Inside a sealed plastic case, one carrier holds a survey boat's battery and power gear, and is fitted out on the bench.

- Datum: the battery's centre; x aft, y across.
- Battery: 175 x 330 mm (x, y), 9.8 kg, held by two 25 mm straps round it and the carrier, at x ±55, and kept from sliding along x by two aluminium angles, 30 x 30 x 3 mm and 300 mm long, which stand 1 mm off its ends on the four case bolts at x ±106.5.
- Six M6 case bolts at x -106.5, 106.5 and 335, y ±130, with 12 mm spacers under the carrier.
- Modules, each on two M4 screws spaced along y: centre (x, y) and spacing: (175, -120) 104; (175, 0) 64; (221, -140) 64; (175, 120) 78; (275, -110) 68; (275, 70) 144.
- Flat floor: x -155 to 375, y ±340.
- Dry, with slamming in waves.
- Ten a year.

Everything sits on one flat level, so this is a sheet part: 2 mm aluminium 5052, which bends without cracking and needs no coating in a dry case. The laser cuts all holes in one pass, and ten a year need no tool.

The plate is 475 x 400 mm. Both long edges are bent up by 15 mm, which stiffens the 228 mm between the bolt rows under the modules. They point upward, because below there are only 12 mm to the case's floor.

Four slots of 29 x 5 mm lie right against the battery's sides, at y ±167.5, so the straps pull straight down and pass underneath in the spacers' gap. Bolt holes are 6.6 mm and module holes 4.5 mm, which leaves room for the drilled case's tolerance. A window of 70 x 250 mm under the battery takes off about 93 g, and the battery still rests on plate all round it.

The part in FreeCAD (millimetres):

```python
"""Power plate. x = 0 lies 105 mm aft of the battery's centre; z = 0 is the plate's underside, z up."""

import FreeCAD as App
import Part
from FreeCAD import Vector

SIDES = (-1, 1)  # port, starboard
CLEAR = {3: 3.4, 4: 4.5, 5: 5.5, 6: 6.6, 8: 9}  # clearance holes
TRAY_T = 2
TRAY_EDGE = 15
POWER_FORE, POWER_AFT, POWER_W, POWER_WINDOW = -230, 245, 400, (70, 250, 15)
BATTERY = (175, 330, 215)
BATTERY_X = -105
STRAP_X = (BATTERY_X - 55, BATTERY_X + 55)
STRAP_SLOT = (29, 5, 2)
STOP_HOLE = 18
STOP_X = BATTERY[0] / 2 + 1  # from the battery's middle, with room for its tolerance
POWER_BOLT_Y = 130
POWER_BOLTS = [(x, s * POWER_BOLT_Y) for x in (BATTERY_X - STOP_X - STOP_HOLE, BATTERY_X + STOP_X + STOP_HOLE, POWER_AFT - 15) for s in SIDES]
# Modules are (x, y, length, width, height), length and fixing ears along y
EAR = 7
MAIN_FUSE, FEED_FUSE, SENSOR = (70, -120, 90, 38, 24), (70, 0, 50, 24, 20), (70, 120, 64, 36, 22)
CHARGE_FUSE, CONTACTOR, FUSE_BLOCK = (116, -140) + FEED_FUSE[2:], (170, -110, 54, 54, 60), (170, 70, 130, 84, 26)
POWER_MODULES = {"Main fuse": MAIN_FUSE, "Feed fuse": FEED_FUSE, "Charge fuse": CHARGE_FUSE, "Current sensor": SENSOR, "Contactor": CONTACTOR, "Fuse block": FUSE_BLOCK}


def ears(module):
    x, y, length = module[:3]
    return [(x, y + s * (length / 2 + EAR)) for s in SIDES]


def hole(x, y, diameter):
    return Part.makeCylinder(diameter / 2, TRAY_T, Vector(x, y, 0))


def rounded_slot(x, y, length, width, radius):
    box = Part.makeBox(length, width, TRAY_T, Vector(x - length / 2, y - width / 2, 0))
    upright = [e for e in box.Edges if abs(e.CenterOfMass.z - TRAY_T / 2) < 1e-6]
    return box.makeFillet(radius, upright)


def power_plate_cuts():
    """Holes and strap slots."""
    cuts = [hole(x, y, CLEAR[6]) for x, y in POWER_BOLTS]
    cuts += [hole(x, y, CLEAR[4]) for module in POWER_MODULES.values() for x, y in ears(module)]
    cuts += [rounded_slot(x, s * (BATTERY[1] + STRAP_SLOT[1]) / 2, *STRAP_SLOT) for x in STRAP_X for s in SIDES]
    cuts.append(rounded_slot(BATTERY_X, 0, *POWER_WINDOW))
    return cuts


def channel_block(inset):
    """Block along x with its two long bottom edges rounded."""
    half = POWER_W / 2 - inset
    box = Part.makeBox(POWER_AFT - POWER_FORE, 2 * half, TRAY_EDGE, Vector(POWER_FORE, -half, inset))
    bends = [e for e in box.Edges if abs(e.CenterOfMass.z - inset) < 1e-6 and abs(abs(e.CenterOfMass.y) - half) < 1e-6]
    return box.makeFillet(2 * TRAY_T - inset, bends)


part = channel_block(0).cut(channel_block(TRAY_T))  # a channel, bent at one thickness
part = part.cut(power_plate_cuts())

result = part.removeSplitter()
Part.show(result)
```
